One of two opposed vise jaws, this part presses on a blank with up to 29 kN, pulled by a left-hand M20 x 1.5 spindle with a hexagon for a 15 mm socket at its outer end, and must work turned end for end as well. Measured down from the rail tops, it runs between rails 66 mm apart and 12 mm thick, their upper inner edges chamfered 1.5 mm, over grooves 82 mm across and 13 mm high with R1.5 upper corners; the spindle's axis is at 19 mm, and a bearing post 15 mm long and 36 mm wide stands astride the plane where the jaws meet, from 1 mm down to its foot at 35 mm. Blanks are dented in their lowest 3 mm, every 6 mm along at least 100 mm, for teeth 0.4 mm high, 2.4 mm wide at the root and 1 mm at the tip; the jaw may rise 40 mm above the rails, must not rattle when empty, takes an M8 side stop and meets coolant and chips, and 800 are made yearly.

The blank presses 31 mm above the rails and the spindle pulls 19 mm below them. That 50 mm lever tips the jaw: 29 kN × 50 mm over about 36 mm of foot lifts the two ribs with some 20 kN each.

I mill the jaw, nut included, from one block of 16MnCr5 and case-harden it, for strong roots and hard teeth. The ribs have R3 roots and 0.02 mm of play under the rails. A 0.8 mm chamfer clears the rails' roots.

The nut has 24 mm of thread, 16 turns. Recesses 43 mm wide at both ends clear the bearing post either way round. The nut's underside, at 33 mm, passes 2 mm over the post's foot.

Both upper edges have a 3 x 3 mm step and 20 teeth, one edge for each way round. The lands between the teeth stop the blank. A ball plunger seat in each rib deals with rattle, and each side has an M8 thread.

The model, in CadQuery:

```python
"""Left jaw. Both jaws have this shape; they differ in the hand of their thread."""

import math
import cadquery as cq

BASE_H = 57
EDGE = 0.5
CHANNEL_W = 66
RAIL_T = 12
TICK_W = 0.5
AXIS_Z = 38
THREAD_D = 20
JAW_L, JAW_W, JAW_H, JAW_CORNER = 46, 125, 32, 9
BAR_L, STEP = 13, 3
STEP_Z = JAW_H - STEP
SHELF_X, SHELF_Z, TAIL_H, TAIL_EDGE = 22.5, 18, 8, 0.8
SLOPE_X = SHELF_X + SHELF_Z - TAIL_H
SETBACK, SETBACK_H = 1, 4
RELIEF_D = 2
RELIEFS = [(STEP, STEP_Z, 135), (BAR_L - STEP, STEP_Z, 45), (BAR_L, SHELF_Z, 45)]  # x, z, the way it opens
TOOTH_PITCH, TEETH = 6, 20
TOOTH_H, TOOTH_BASE, TOOTH_TIP = 0.4, 2.4, 1
JAW_TICK, JAW_TICK_STEP, JAW_TICK_INSET, JAW_TICK_ANGLE = 0.7, 3, 0.6, 90
STOP_X, STOP_Z, STOP_D = 9.5, 8.5, 8  # M8 for a work stop
STOP_TAP, STOP_DRILL, STOP_CORE = 12, 16, 6.8
GUIDE_PLAY, RIB_PLAY, RIB_SPAN, RIB_H = 0.04, 0.02, 80, 12.5
RIB_R, SOLE_R = 3, 1.5  # roots of the hold-down ribs and of the sole
RIB_EDGE = 0.8  # clears the rails' roots
GUIDE, RIB_TOP, RIB_Z = (CHANNEL_W - GUIDE_PLAY) / 2, -RAIL_T - RIB_PLAY, -RAIL_T - RIB_H
NUT_Z = AXIS_Z - BASE_H
NUT_L, NUT_W, NUT_BOTTOM, NUT_EDGE, NUT_R = 30, 34, -33, 4, 1
NUT_FRONT = (JAW_L - NUT_L) / 2
SOCKET_D, SOCKET_DEPTH = 24, 6  # lets the socket onto the hexagon under a reversed jaw
RECESS_W, RECESS_R = 43, 5.5  # clears the bearing post, either way round
PLUNGER_D = 6
RIM_H = 1
PLUNGER_SEAT, PLUNGER_CORE, PLUNGER_DRILL, RIM_SEAT = 7.5, 5.8, 9, 7


def vee_depth(angle):
    return TICK_W / 2 / math.tan(math.radians(angle / 2))


def tick(length, angle):
    """An engraved vee along x, under z = 0."""
    return (
        cq.Workplane("XY")
        .slot2D(length + TICK_W, TICK_W)
        .extrude(-0.9 * vee_depth(angle), taper=angle / 2)
        .val()
    )


land = BAR_L - 2 * STEP
edge_tick, centre_tick = tick(JAW_TICK, JAW_TICK_ANGLE), tick(land - 2 * JAW_TICK_INSET, JAW_TICK_ANGLE)
recess = (
    cq.Workplane("XY")
    .rect(NUT_L, RECESS_W)
    .extrude(NUT_BOTTOM)
    .edges("|Z")
    .fillet(RECESS_R)
    .faces(">Z")
    .edges()
    .fillet(NUT_R)
)
jaw = (
    cq.Workplane("XZ")
    .polyline([
        (SETBACK, 0), (JAW_L, 0), (JAW_L, TAIL_H), (SLOPE_X, TAIL_H), (SHELF_X, SHELF_Z), (BAR_L, SHELF_Z),
        (BAR_L, STEP_Z), (BAR_L - STEP, JAW_H), (STEP, JAW_H), (0, STEP_Z), (0, SETBACK_H + SETBACK),
        (SETBACK, SETBACK_H),
    ])
    .close()
    .extrude(JAW_W / 2, both=True)
    .edges("|Z and >X")
    .chamfer(JAW_CORNER)
)
jaw = jaw.edges(
    cq.selectors.BoxSelector(
        (JAW_L - JAW_CORNER + 1, -JAW_W, TAIL_H - 0.1), (JAW_L + 1, JAW_W, TAIL_H + 0.1)
    )
).chamfer(TAIL_EDGE)

# both steps, which leave a row of teeth along each top edge
outline = [(BAR_L / 2, -JAW_W / 2), (land / 2, -JAW_W / 2)]
for i in range(TEETH):
    y = (i - (TEETH - 1) / 2) * TOOTH_PITCH
    outline += [
        (land / 2, y - TOOTH_BASE / 2),
        (land / 2 + TOOTH_H, y - TOOTH_TIP / 2),
        (land / 2 + TOOTH_H, y + TOOTH_TIP / 2),
        (land / 2, y + TOOTH_BASE / 2),
    ]
outline += [(land / 2, JAW_W / 2), (BAR_L / 2, JAW_W / 2)]
steps = (
    cq.Workplane("XY", origin=(BAR_L / 2, 0, STEP_Z))
    .polyline(outline)
    .close()
    .polyline([(-x, -y) for x, y in outline])
    .close()
    .extrude(STEP)
)
jaw = jaw.cut(steps)
for x, z, way in RELIEFS:
    relief = (
        cq.Workplane("XZ", origin=(x, 0, z))
        .transformed(rotate=(0, 0, way))
        .center(STEP / 2, 0)
        .slot2D(STEP + RELIEF_D, RELIEF_D)
        .extrude(JAW_W / 2, both=True)
    )
    jaw = jaw.cut(relief)

# foot: guide between the rails, ribs under them, nut in the middle
foot = (
    cq.Workplane("YZ", origin=(SETBACK, 0, 0))
    .moveTo(0, 1)
    .lineTo(0, NUT_BOTTOM)
    .lineTo(NUT_W / 2 - NUT_EDGE, NUT_BOTTOM)
    .lineTo(NUT_W / 2, NUT_BOTTOM + NUT_EDGE)
    .lineTo(NUT_W / 2, RIB_Z - NUT_R)
    .tangentArcPoint((NUT_W / 2 + NUT_R, RIB_Z), relative=False)
    .lineTo(RIB_SPAN / 2, RIB_Z)
    .lineTo(RIB_SPAN / 2, RIB_TOP - RIB_EDGE)
    .lineTo(RIB_SPAN / 2 - RIB_EDGE, RIB_TOP)
    .lineTo(GUIDE, RIB_TOP)
    .threePointArc((GUIDE - RIB_R, RIB_TOP + RIB_R), (GUIDE, RIB_TOP + 2 * RIB_R))
    .lineTo(GUIDE, -SOLE_R)
    .tangentArcPoint((GUIDE + SOLE_R, 0), relative=False)
    .lineTo(RIB_SPAN / 2, 0)
    .lineTo(RIB_SPAN / 2, 1)
    .close()
    .extrude(JAW_L - SETBACK)
    .mirror("XZ", union=True)
)
jaw = jaw.union(foot)
for x in (JAW_L / 2 - NUT_L, JAW_L / 2 + NUT_L):
    jaw = jaw.cut(recess.translate((x, 0, 0)))
bore = (
    cq.Workplane("XZ", origin=(NUT_FRONT, 0, NUT_Z))
    .moveTo(0, 0)
    .lineTo(0, SOCKET_D / 2)
    .lineTo(SOCKET_DEPTH - NUT_R, SOCKET_D / 2)
    .tangentArcPoint((SOCKET_DEPTH, SOCKET_D / 2 - NUT_R), relative=False)
    .lineTo(SOCKET_DEPTH, THREAD_D / 2 + EDGE)
    .lineTo(SOCKET_DEPTH + EDGE, THREAD_D / 2)
    .lineTo(NUT_L - EDGE, THREAD_D / 2)
    .lineTo(NUT_L, THREAD_D / 2 + EDGE)
    .lineTo(NUT_L, 0)
    .close()
    .revolve(360, (0, 0, 0), (1, 0, 0))
)
jaw = jaw.cut(bore)

# work stop threads and plunger seats
for s in (-1, 1):
    stop = cq.Workplane(cq.Plane((STOP_X, s * JAW_W / 2, STOP_Z), (1, 0, 0), (0, s, 0)))
    seat = cq.Workplane(cq.Plane((JAW_L / 2, s * RIB_SPAN / 2, NUT_Z), (1, 0, 0), (0, s, 0)))
    jaw = (
        jaw.copyWorkplane(stop)
        .pushPoints([(0, 0)])
        .cboreHole(STOP_CORE, STOP_D, STOP_TAP, STOP_DRILL)
        .copyWorkplane(seat)
        .pushPoints([(0, 0)])
        .cboreHole(PLUNGER_CORE, PLUNGER_D, PLUNGER_SEAT, PLUNGER_DRILL)
        .copyWorkplane(seat)
        .pushPoints([(0, 0)])
        .hole(RIM_SEAT, RIM_H)
    )

# scale
tick_x = (land - 2 * JAW_TICK_INSET - JAW_TICK) / 2
edge_ticks = (
    cq.Workplane("XY", origin=(BAR_L / 2, 0, JAW_H))
    .pushPoints([
        (x, side * i * JAW_TICK_STEP)
        for x in (-tick_x, tick_x)
        for side in (-1, 1)
        for i in range(1, TEETH + 1)
    ])
    .eachpoint(lambda loc: edge_tick.moved(loc))
)
jaw = jaw.cut(edge_ticks).cut(cq.Workplane(obj=centre_tick).translate((BAR_L / 2, 0, JAW_H)))

result = jaw
```
